- Clamps the outer rings of a bearing pair that takes a ball screw's thrust.
- Datum: the rear face of the outer rings, and the screw's axis.
- The rings are 28 across; only the zone outside 22 may be touched. A 17 mm spacer turns with the screw inside it.
- The housing's bore runs 1 past the ring face. Around it are four M3 threads on a 37 circle, at 45° to the horizontal, in a recess 44.4 across.
- A screwdriver path 8 across must stay open on both sides, 20.5 from the axis on the horizontal.
- Thrust up to 715 N away from the rings.
- Grease and dust-free inside; 3,000 a year.

A round part with one stepped side is quickest turned from bar, here 6061-T6, in one chucking so that spigot and flange run true.

The spigot is 27.9 across to enter the 28 bore, and 1.5 long. The bore only takes up 1 mm of that, so 0.5 mm stays open under the flange and the whole screw force goes into the rings. A 22 mm bore keeps off the inner rings and clears the spacer by 2.5 mm all round.

The flange is 44 across and 5 thick. At that size it would block both driver paths, so it gets two flats 33 apart: 20.5 - 4 = 16.5 mm from the axis each. The screw holes, at 13.1 mm, keep 1.7 mm of metal to the flats. Each M3 carries 715 / 4 = 180 N, a light load.

CAD program (OpenSCAD, mm):

```openscad
// Bearing retainer. z = 0 bears on the outer rings.

$fn = 96;

M3_CLEARANCE_D = 3.4;
NUT_BOLTS = 41;
NUT_ACCESS_D = 8;  // the nut's M4 screws and a straight driver pass the drive housing and the retainer's flats
FIXED_BEARING = [12, 28, 8];
RETAINER_D = 44;
RETAINER_T = 5;
RETAINER_BORE = 22;
RETAINER_SPIGOT = 1.5;
RETAINER_PCD = 37;
RETAINER_AF = NUT_BOLTS - NUT_ACCESS_D;
RETAINER_HOLES = [for (i = [-1, 1], j = [-1, 1]) [i, j] * RETAINER_PCD / 2 / sqrt(2)];

bore = RETAINER_BORE / 2;
spigot = FIXED_BEARING[1] / 2 - 0.05;
top = RETAINER_SPIGOT + RETAINER_T;
eps = 0.01;

difference() {
    intersection() {
        rotate_extrude()
            polygon([
                [bore, 0], [spigot - 0.3, 0], [spigot, 0.3], [spigot, RETAINER_SPIGOT],
                [RETAINER_D / 2, RETAINER_SPIGOT], [RETAINER_D / 2, top], [bore, top]
            ]);
        translate([-RETAINER_AF / 2, -RETAINER_D, -eps])
            cube([RETAINER_AF, 2 * RETAINER_D, top + 2 * eps]);
    }
    for (p = RETAINER_HOLES)
        translate([p[0], p[1], -eps])
            cylinder(d = M3_CLEARANCE_D, h = top + 2 * eps);
}
```
